We have a flat touchscreen and a curved cabinet. This piece joins them and frames the glass.

The cabinet's skin is 1.2 thick, bowed about an upright axis to an outside radius of 600. Its opening is 187.8 wide and 122.8 high with 3.4 corners. Take the foremost point of the skin, at the opening's middle, as the datum. The screen weighs 650 g. Its glass is 180.2 x 115.2 and stands 13.5 ahead of a mounting plate 1.5 thick, which has 3.4 holes at 202 across and 100 up. The screen goes in from behind and must come out again for service. People press it with a finger, and none of the glass may stand out past the cabinet. The frame should look dark. Indoor use; we need 100 a year, and can't carry a mould for it.

One side of this frame is bowed and the other flat, which suits printing: I have it sintered from PA12 powder, in a dark colour.

The lip, 187 x 122 mm, fills the cabinet's opening with 0.4 mm of play, and its front follows the 600 mm radius flush with the skin. It is 3 mm wide round an opening of 181 x 116. Behind it, a flange 12 mm wider at each side and 8 at top and bottom fits the skin's inside and is bonded there.

The bow falls back 7.3 mm at the lip's ends. I set the flat seat 21 mm behind the nose, which puts the glass at 7.5, so it stays just inside the lip even there. At the screws the frame is still 11 mm thick. Four blind holes, 2.3 x 8.8 mm, take tapping screws from behind without breaking through.

The part in build123d (millimetres):

```python
"""Screen bezel. Seats the flat screen in the bowed shell; only its dark lip shows.

The origin is the skin's foremost point, at the opening's middle. The frame is drawn lying on its back:
z points forward out of the cabinet, y is the cabinet's up, and DOWN is toward its inside.
"""

from build123d import *

SKIN = 1.2
BOW_R = 600
SCREEN_W = 187
SCREEN_H = 122
SCREEN_BORDER = 3
SCREEN_SEAT, SCREEN_HOLES = 21, (202, 100)  # behind the nose; pitch across and up
DOWN = (0, 0, -1)
RIGHT = (1, 0, 0)
SIDES = (-1, 1)
HIGH = (Align.CENTER, Align.CENTER, Align.MAX)
CUT = Mode.SUBTRACT


def facing(point, way):
    """A place on a face, its z pointing out of the face; on upright faces its y points up."""
    across = RIGHT if way[2] else (-way[1], way[0], 0)
    return Plane(point, across, way).location


def grid(across, along):
    return [(i * across / 2, j * along / 2) for i in SIDES for j in SIDES]


def drill(points, way, diameter, depth):
    """Holes into a face that looks that way."""
    with Locations(*[facing(p, way) for p in points]):
        Cylinder(diameter / 2, depth, align=HIGH, mode=CUT)


def at_z(points, z):
    return [(x, y, z) for x, y in points]


def curved(size, corner, inset):
    with BuildPart() as slab:
        with BuildSketch(Plane.XY.offset(-SCREEN_SEAT)):
            RectangleRounded(*size, corner)
        extrude(amount=SCREEN_SEAT + 1)
        with Locations(Pos(0, 0, -BOW_R) * Rot(90, 0, 0)):
            Cylinder(BOW_R - inset, 200, mode=Mode.INTERSECT)
    return slab.part

with BuildPart() as part:
    add(curved((SCREEN_W + 24, SCREEN_H + 16), 5, SKIN))
    add(curved((SCREEN_W, SCREEN_H), 3, 0))
    with BuildSketch():
        RectangleRounded(SCREEN_W - 2 * SCREEN_BORDER, SCREEN_H - 2 * SCREEN_BORDER, 1)
    extrude(amount=SCREEN_SEAT, both=True, mode=CUT)
    drill(at_z(grid(*SCREEN_HOLES), -SCREEN_SEAT), DOWN, 2.3, 8.8)

result = part.part
```
